Each side of a cart's drive box has a plate that carries one wheel's bearing housing and one motor, and carries the motor's heat away; one design should serve both sides, 800 a year. From the axle (y forward, z up), the housing has a flange 62 mm square, a 50 mm spigot and four M6 screws on a 44 mm square; M6 screws from the box's side come at y -123, -51 and 51, z 32.5; the roof rests on the plate at z 43.5, and a floor panel is screwed on from below at z -37.5 with M5 at y -36, 36 and 132. The motor's foot, 80 mm long with its top at z -34.5 and three M5 screws 28 mm apart, slides 3 mm each way about y -87.5, and a 34 mm sprocket hub at (-87.5, 7.5) reaches 7.7 mm past the plate's inner face. The wheel presses up with 1,500 N, 53 mm outside that face, and the box is 288 mm long inside.

Heat and weight both point to aluminium, so the plate is 6061-T6, laser-cut at 284 × 81 mm. The bore and threads are machined afterwards, because a bearing housing needs a better seat than a laser leaves.

It is 10 mm thick because the screws from below go into its edge: an M5 thread, 12 mm deep, keeps 2.5 mm of metal on each side. The 50 mm bore centres the housing. The wheel's overhang from the outer face is 43 mm, which pulls each lower M6 screw with about 590 N.

A window of 48 × 40 mm lets the sprocket's hub into the plate's thickness and leaves room for the 3 mm slide. A second window, 88 × 42 mm, takes out weight. The motor's foot lies in a seat 88 mm long and 3 mm deep, whose flat face takes its heat. A 1 mm chamfer round the outer face leads the plate into the box. Turned half round, it fits the other side.

The model, in OpenSCAD:

```openscad
// Side plate, drawn flat: the brief's y runs along x here and its z along y; z here points out toward the wheel.

$fn = 96;
eps = 0.01;

PITCH = 0.8;  // M5
LEAD = 0.5;  // lead-in chamfer
WHEEL_D = 125;
AXLE_Z = WHEEL_D / 2;
BOX_Z = 23;
BOX_TOP = 114;
SHEET = 3;
SIDE_SCREWS = [for (y = [-123, -51, 51]) [y, 95]];  // on the right side; the left is turned half round
SIDE_RELIEF = 8;
BOTTOM_T = 2;
BOTTOM_YS = [-36, 36, 132];
DOUBLER_T = 5;
DOUBLER_Z = BOX_TOP - SHEET - DOUBLER_T;
CENTRES = 87.8;
MOTOR_RISE = 7.5;
MOTOR_Y = -sqrt(pow(CENTRES, 2) - pow(MOTOR_RISE, 2));
FRAME = 80;
PLATE_T = 10;
PLATE_L = 284;
PLATE_TOP = DOUBLER_Z;
PLATE_R = 3;
WINDOW_R = 8;
PLATE_Z = BOX_Z + BOTTOM_T;
WINDOWS = [[84, 1, 88, 42], [MOTOR_Y, MOTOR_RISE, 48, 40]];  // y and z from the axle, length, height
FOOT_T = 5;
TENSION = 3;  // the motor plate slides this far each way
FOOT_YS = [-28, 0, 28];
FOOT_ROOM = FRAME + 2 * (TENSION + 1);
EDGE_TAP_L = 12;
EDGE_DRILL_L = 15;
EDGE_HOLES = [
    for (y = BOTTOM_YS) [y, PLATE_Z - AXLE_Z],
    for (y = FOOT_YS) [MOTOR_Y + y, BOX_Z + FOOT_T - AXLE_Z]
];
FLANGE_PITCH = 44;
BOSS_D = 50;
FLANGE_SCREWS = [for (x = [-1, 1], y = [-1, 1]) [x * FLANGE_PITCH / 2, y * FLANGE_PITCH / 2]];


// A round piece, from the (diameter, z) points of its half section.
module round_piece(points) {
    rotate_extrude()
        polygon([for (p = points) [p[0] / 2, p[1]]]);
}

// A blind tapped hole that runs down from z = 0.
module tapped_blind(d, thread_l, drill_l) {
    core = d - PITCH;
    round_piece([[0, eps], [d, eps], [d, -thread_l], [core, -thread_l], [core, -drill_l], [0, -drill_l - 0.3 * core]]);
}

// A hole through the plate, with a 90 degree countersink in the outer face.
module countersunk_hole(d, sink_d) {
    round_piece([
        [0, -eps], [d, -eps], [d, PLATE_T - (sink_d - d) / 2],
        [sink_d + 2 * eps, PLATE_T + eps], [0, PLATE_T + eps]
    ]);
}

module rounded_rectangle(length, height, r) {
    offset(r = r)
        square([length - 2 * r, height - 2 * r], center = true);
}

module blank() {
    height = PLATE_TOP - PLATE_Z;
    c = 2 * LEAD;  // leads it into the shell
    translate([0, PLATE_Z - AXLE_Z + height / 2, 0])
        hull() {
            linear_extrude(PLATE_T - c)
                rounded_rectangle(PLATE_L, height, PLATE_R);
            linear_extrude(PLATE_T)
                rounded_rectangle(PLATE_L - 2 * c, height - 2 * c, PLATE_R - c);
        }
}


// Origin on the axle, in the inner face
difference() {
    blank();

    for (w = WINDOWS)
        translate([w[0], w[1], -eps])
            linear_extrude(PLATE_T + 2 * eps)
                rounded_rectangle(w[2], w[3], WINDOW_R);

    countersunk_hole(BOSS_D, BOSS_D + 2 * LEAD, $fn = 192);

    for (p = FLANGE_SCREWS)
        translate([p[0], p[1], -eps])
            cylinder(d = 6, h = PLATE_T + 2 * eps);

    for (p = SIDE_SCREWS)
        translate([p[0], p[1] - AXLE_Z, 0])
            countersunk_hole(6, SIDE_RELIEF);

    // seat of the motor plate's foot
    translate([MOTOR_Y - FOOT_ROOM / 2, BOX_Z - AXLE_Z, -eps])
        cube([FOOT_ROOM, FOOT_T, PLATE_T + 2 * eps]);

    for (p = EDGE_HOLES)
        translate([p[0], p[1], PLATE_T / 2])
            rotate([90, 0, 0])
                tapped_blind(5, EDGE_TAP_L, EDGE_DRILL_L);
}
```
